The tank and console bay of a dispensing machine needs its right side closed above the waist, leaving a door opening; 150 a year. Measured from the cabinet's front face and the floor, it runs from the front apron's inner face at y 2.3 to the rear apron's at y 1,097.7, and from z 715 up. Its top follows the console, which climbs from z 959 at the front to z 1,003 at y 290, and then the level deck at z 1,003. Behind it stand 38 mm square tubes: posts at y 252 to 290 and y 1,060 to 1,098, and a rail between them at z 965 to 1,003. The door fills the space inside these tubes. A small rail under the console's right edge hangs on this part and takes the operator's push on the buttons. Resin and solvent may splash it.

The tubes behind carry the frame loads, so this skin takes little more than the push on the console, and 1.52 mm DC01 sheet is enough. It is laser-cut flat, stitch welded to the tubes and powder coated with the frame. No folds are needed, because posts, rail and aprons back most of its edges.

I cut it as one piece and not three strips, which keeps the visible side free of joints. The door opening, 770 mm wide and 250 mm high, is open at the bottom and follows the inner edges of the tubes. That leaves strips 38 mm wide over the rail and the rear post. In front of the door stays a full field 288 mm wide, whose top edge slopes with the console. This field gives the console's rail a surface to be welded to.

CAD program (CadQuery, mm):

```python
"""Bay side."""

import cadquery as cq

SHEET = 1.52
STOUT = 2.28
TUBE = 38.1
DEPTH = 1100
WAIST = 715
CONSOLE_Z = 959
DECK_Z = 1003
DECK_RAIL_Z = DECK_Z - TUBE
CONSOLE_D = 290
APRON = STOUT


def bay_skin():
    return (
        cq.Workplane("YZ")
        .polyline([(APRON, WAIST), (DEPTH - APRON, WAIST), (DEPTH - APRON, DECK_Z), (CONSOLE_D, DECK_Z), (APRON, CONSOLE_Z)])
        .close()
        .extrude(SHEET)
    )


opening = (
    cq.Workplane("YZ")
    .moveTo(CONSOLE_D, WAIST)
    .rect(DEPTH - APRON - TUBE - CONSOLE_D, DECK_RAIL_Z - WAIST, centered=False)
    .extrude(SHEET)
)

result = bay_skin().cut(opening)
```
